A quadcopter's slide-in battery of about 1 kg needs a rear end that closes its case, is held by the aircraft's catches, and gives the hand a grip. Measured from the ground amidships (y aft, z up), the case is two half shells, together 67.8 × 47 mm with 9 mm corners, centred on z 111; they end at y 101.5 above and below, leaning in to y 100.1 where they meet, and the upper shell goes on last, from above. Both are glued to the cap. The cells' holder ends at y 104.1, with foam squeezed to 1 mm behind it. The bay is open from z 87.2 to 134.8, over the tail's whole width aft of y 99.9, and the tail ends at y 111. Two sprung barbs, 12 mm wide at x ±10, rise to z 89.9 with front faces at y 106.5 that lean 12°; foam in the bay pushes the pack back against them. A slot in the bay's roof, x 13.5 to 22.5 and 2.8 mm high, is there to prevent upside-down fitting. A 30 × 7 × 0.8 mm keypad goes on the tail face at z 128.5. Yearly need: 300.

The space behind the grip's lip would need a slide in a mould, so at 300 a year this is printed in PA12.

The outside follows the tail's skin, so nothing stands out but the grip's loop of tape. In front the two shells' ends sit in a shallow seat in the cap, and a wedge on each side fills the notch that their leaning ends leave. The seat's upper half is open upward, so the last shell can drop on.

Two pockets take the barbs. Their faces lean 12° like the barbs' own, so the foam's push draws the catches shut instead of forcing them open. The pockets run out to the tail, where fingers reach the barbs.

To close or open, a barb that hooks in by 2.4 mm must get past 2.4 × tan 12° = 0.5 mm of lean. Its own swing gives about half of that, and the pack must move in by the other 0.25 mm. With the cap's front edge only 0.3 mm behind the bay's, a catch might not close, as printing can scatter by as much. So wherever it lies outside the case's outline, that edge stands at y 100.7, 0.8 mm behind the bay's. Scatter leaves 0.5 mm of that, twice what the pack needs.

An 8 mm wide key stands 2.5 mm above the bay's roof line and enters the slot; upside down it meets the bay's edge. The grip is a recess of 32 × 24 mm, 4.5 mm deep, with a lip across its top. Even behind a lip of 1.6 mm only 2.9 mm would be free, too little for a fingertip, so the hand pulls on a loop of 15 mm tape, 40 mm long and at most 1 mm thick. The tape goes through a slot of 16 × 2 mm right under the recess's upper edge and round the lip, and is sewn shut before the cap is glued on. The lip is 2.4 mm thick, because the 4 mm high bar below the slot takes the pull: 50 N bend it with 50 × 16 / 8 = 100 N mm, which makes 26 MPa, about half of what printed PA12 bears. At 1.6 mm it would be 59 MPa. The keypad lies flush in a 0.8 mm recess, with a hole behind it for its plug.

The model, in build123d:

```python
"""Battery cap."""

import functools
import math
from build123d import *

HULL = [  # y, half width at flank, shoulder and deck, z of belly, shoulder, deck edge and crown, shoulder hollow, corner below and above
    (-154, 8, 8, 3, 163, 168, 168.8, 169, 0, 2, 2),
    (-153, 20, 20, 9, 159.5, 171, 173.5, 174, 0, 4, 4),
    (-150, 37, 37, 17, 155.5, 173, 179, 180, 0.3, 5.5, 5.5),
    (-145, 54, 54, 24, 152, 173.5, 184.3, 185.6, 0.8, 6, 6.5),
    (-138, 69, 69, 28, 149.5, 173.5, 188.2, 189.8, 1.4, 6, 7),
    (-129, 74, 73, 29, 147, 173, 189, 190.7, 1.8, 6, 7),
    (-121, 68, 65, 27, 145, 172, 189, 190.7, 1.8, 6, 7),
    (-114, 50, 44, 23, 135, 177, 189, 190.5, 0, 7, 7),
    (-105, 40.5, 35, 18, 105, 184, 189, 190.3, 0, 9, 6),
    (-90, 38.5, 32, 16, 62, 185.3, 188.8, 189.8, 0, 12, 5),
    (-70, 38.5, 32, 16, 50.5, 184.5, 188, 189, 0, 12, 5),
    (-40, 38.5, 32, 16, 45, 181.5, 185, 186, 0, 12, 5),
    (0, 38.5, 32.5, 16, 41, 173.5, 177, 178, 0, 12, 5),
    (45, 37.5, 33.5, 15, 41, 164.5, 168.5, 169.5, 0, 12, 6),
    (85, 37, 34.5, 14, 43, 156.5, 161, 162, 0, 12, 8),
    (101, 36.5, 35, 13, 45, 152, 157, 158, 0, 12, 10),
    (108, 34.5, 33, 12, 48, 148, 152.5, 153.5, 0, 12, 10),
    (111, 28, 27, 9, 55, 143, 146, 146.5, 0, 10, 9)]
TAIL_Y = HULL[-1][0]
CELL_L = 70
CELL_PITCH = 21.7
CELL_PAD_GAP = 1
PACK_Z = 111
PACK_W = 67.8
PACK_H = 47
PACK_R = 9
CAP_Y = 100
PACK_PLAY = 0.3
PACK_RIB = 1.5
SHUT_OFF, SHELL_Y = 3.5, CAP_Y + 1.5  # the shell's open end leans by so many degrees; the end of its floor
RIM_Y = SHELL_Y - PACK_H / 2 * math.tan(math.radians(SHUT_OFF))
EDGE_Y = CAP_Y + 0.7  # the cap's front edge outside the case's outline, 0.8 behind the bay's, so that the pack can move in to free its catches
BMS_Y = -43
HOLDER_T = 1.4
CELL_Y = [BMS_Y + PACK_RIB + HOLDER_T + k * (CELL_L + 2 * HOLDER_T) for k in (0, 1)]  # two bricks of 3S2P
PACK_END = CELL_Y[1] + CELL_L + HOLDER_T
FLOOR_Z, ROOF_Z = PACK_Z - PACK_H / 2 - PACK_PLAY, PACK_Z + PACK_H / 2 + PACK_PLAY
LATCH_X = 10
LATCH_W = 14
BARB_Y = 106.5
BARB = 2.4
BARB_HOOK = 12
KEY_X, KEY_Y, KEY_H = (14, 22), CAP_Y + 7, 2.5  # keeps the pack from going in upside down
KEYPAD, KEYPAD_Z = (30, 7, 0.8), PACK_Z + 17.5
X, Y, Z = Vector(1, 0, 0), Vector(0, 1, 0), Vector(0, 0, 1)
ADD, CUT, KEEP = Mode.ADD, Mode.SUBTRACT, Mode.INTERSECT
SIDES = (1, -1)


def block(x, y, z, mode=ADD):
    with Locations((min(x), min(y), min(z))):
        Box(abs(x[1] - x[0]), abs(y[1] - y[0]), abs(z[1] - z[0]), align=Align.MIN, mode=mode)


def prism(sketch, axis, span, mode=ADD):
    """The sketch drawn out along x (it lies in y, z), y (in x, z) or z (in x, y)."""
    plane = {"x": Plane.YZ.offset(span[0]), "y": Plane.XZ.offset(-span[0]), "z": Plane.XY.offset(span[0])}[axis]
    extrude(plane * sketch, span[1] - span[0], dir={"x": X, "y": Y, "z": Z}[axis], mode=mode)


def panel(u, v, r):
    """A rectangle between those limits, with round corners."""
    with BuildSketch(mode=Mode.PRIVATE) as s:
        with Locations((sum(u) / 2, sum(v) / 2)):
            RectangleRounded(abs(u[1] - u[0]), abs(v[1] - v[0]), r)
    return s.sketch


def oval(u, v):
    with BuildSketch(mode=Mode.PRIVATE) as s:
        SlotOverall(max(u, v), min(u, v), rotation=90 * (v > u))
    return s.sketch


def outline(points, r=0):
    with BuildSketch(mode=Mode.PRIVATE) as s:
        turn = sum(a[0] * b[1] - a[1] * b[0] for a, b in zip(points, [*points[1:], points[0]]))
        Polygon(*(points if turn > 0 else points[::-1]), align=None)
        if r:
            fillet(s.vertices(), r)
    return s.sketch


def even(rows, count):
    """Rows at even steps, on curves that pass through the given ones and never overshoot them."""
    steps = [math.hypot(b[0] - a[0], max(abs(v - u) for u, v in zip(a[1:], b[1:]))) ** 0.5 for a, b in zip(rows, rows[1:])]
    rates = [[(v - u) / h for u, v in zip(a, b)] for a, b, h in zip(rows, rows[1:], steps)]
    slopes = [rates[0], *([2 * p * q / (p + q) if p * q > 0 else 0 for p, q in zip(a, b)] for a, b in zip(rates, rates[1:])), rates[-1]]
    out = []
    for i in range(count):
        s, k = i * sum(steps) / (count - 1), 0
        while k < len(steps) - 1 and s > steps[k]:
            s, k = s - steps[k], k + 1
        t, h = s / steps[k], steps[k]
        out.append([(1 + 2 * t) * (1 - t) ** 2 * a + t * (1 - t) ** 2 * h * p + t * t * (3 - 2 * t) * b + t * t * (t - 1) * h * q for a, b, p, q in zip(rows[k], rows[k + 1], slopes[k], slopes[k + 1])])
    return out


def faired(rows):
    """The rows with their ripples taken out."""
    return [rows[0], *([(a + 2 * b + c) / 4 for a, b, c in zip(*three)] for three in zip(rows, rows[1:], rows[2:])), rows[-1]]


def hull_section(y, flank, half, deck, belly, shoulder, edge, crown, hollow, low, high):
    slope = lambda x: edge + (shoulder - edge) * (x - deck) / (half - deck)
    waist = (deck + half - high) / 2
    side = [((flank - low) / 2, belly), (flank - low, belly), (flank, belly), (flank, belly + low), (flank, (belly + low + shoulder - high) / 2), (half + (flank - half) / 5, shoulder - high),
            (half, shoulder), (half - high, slope(half - high) + 0.4 - hollow / 2), (waist, slope(waist) + 0.4 - hollow), (deck, edge), (deck / 2, (3 * crown + edge) / 4)]
    net = [Vector(x, y, z) for x, z in [(0, belly), *side, (0, crown), *((-x, z) for x, z in side[::-1])]]
    knots = [(net[k - 1] + net[k] * 4 + net[(k + 1) % len(net)]) / 6 for k in range(len(net))]
    return Wire([Edge.make_spline(knots, periodic=True, parameters=list(range(len(net) + 1)))])


@functools.cache
def skin():
    return Solid.make_loft([hull_section(*row) for row in faired(even(HULL, 48))])


def pack_section(grow):
    return panel((-PACK_W / 2 - grow, PACK_W / 2 + grow), (PACK_Z - PACK_H / 2 - grow, PACK_Z + PACK_H / 2 + grow), PACK_R + grow)


def barb_face():
    """Foot and crest of the slope on which a barb and the battery's cap hook into each other."""
    foot, crest = FLOOR_Z - 1, FLOOR_Z + PACK_PLAY + BARB
    return [(BARB_Y + (crest - foot) * math.tan(math.radians(BARB_HOOK)), foot), (BARB_Y, crest)]


def keypad_plan(grow=0):
    return panel((-KEYPAD[0] / 2 - grow, KEYPAD[0] / 2 + grow), (-KEYPAD[1] / 2 - grow, KEYPAD[1] / 2 + grow), 2 + grow)


with BuildPart() as seat:
    prism(pack_section(0.05) + panel((PACK_R / 2 - PACK_W / 2, PACK_W / 2 - PACK_R / 2), (FLOOR_Z - 2, ROOF_Z + 2), 1), "y", (CAP_Y, SHELL_Y))
    block((-PACK_W / 2 - 0.05, PACK_W / 2 + 0.05), (CAP_Y, SHELL_Y), (PACK_Z, ROOF_Z))  # the upper shell goes on last, from above
    block((-45, 45), (CAP_Y, EDGE_Y), (FLOOR_Z, ROOF_Z))  # keeps the front edge clear of the bay's
    prism(outline([(RIM_Y, PACK_Z), *((SHELL_Y, PACK_Z + s * PACK_H / 2) for s in SIDES)]), "x", (-PACK_W / 2 - 0.05, PACK_W / 2 + 0.05), CUT)  # a wedge fills the notch between the shells' ends
with BuildPart() as p:
    block((-45, 45), (CAP_Y + 0.2, 120), (FLOOR_Z + PACK_PLAY, ROOF_Z - PACK_PLAY))
    add(skin(), mode=KEEP)
    add(seat.part, mode=CUT)
    prism(pack_section(-1.5), "y", (CAP_Y, PACK_END + CELL_PAD_GAP), CUT)
    prism(panel((-28, 28), (PACK_Z + 15.5, PACK_Z + 20), 2), "y", (CAP_Y, TAIL_Y - 3), CUT)
    for s in SIDES:
        prism(panel((s * 20, s * 28), (PACK_Z - 20, PACK_Z - 15.5), 2), "y", (CAP_Y, TAIL_Y - 3), CUT)
        # a barb hooks in here, and a finger reaches it
        prism(outline([*barb_face(), (BARB_Y, PACK_Z - 8), (120, PACK_Z - 8), (120, FLOOR_Z - 1)]), "x", (s * LATCH_X - LATCH_W / 2 - 1, s * LATCH_X + LATCH_W / 2 + 1), CUT)
    block(KEY_X, (SHELL_Y, KEY_Y), (ROOF_Z - PACK_PLAY, ROOF_Z + KEY_H))
    prism(panel((-16, 16), (PACK_Z - 12, PACK_Z + 12), 4), "y", (BARB_Y, 120), CUT)  # finger grip
    block((-16, 16), (TAIL_Y - 2.4, TAIL_Y), (PACK_Z + 6, PACK_Z + 12.5))
    block((-8, 8), (TAIL_Y - 3, 120), (PACK_Z + 10, PACK_Z + 12), CUT)  # a pull loop of 15 mm tape goes through here and round the lip
    prism(Pos(0, KEYPAD_Z) * keypad_plan(0.2), "y", (TAIL_Y - KEYPAD[2], 120), CUT)
    prism(Pos(CELL_PITCH / 2 - 2, KEYPAD_Z) * oval(10, 3.2), "y", (CAP_Y, TAIL_Y), CUT)  # passes the keypad's plug

result = p.part
```
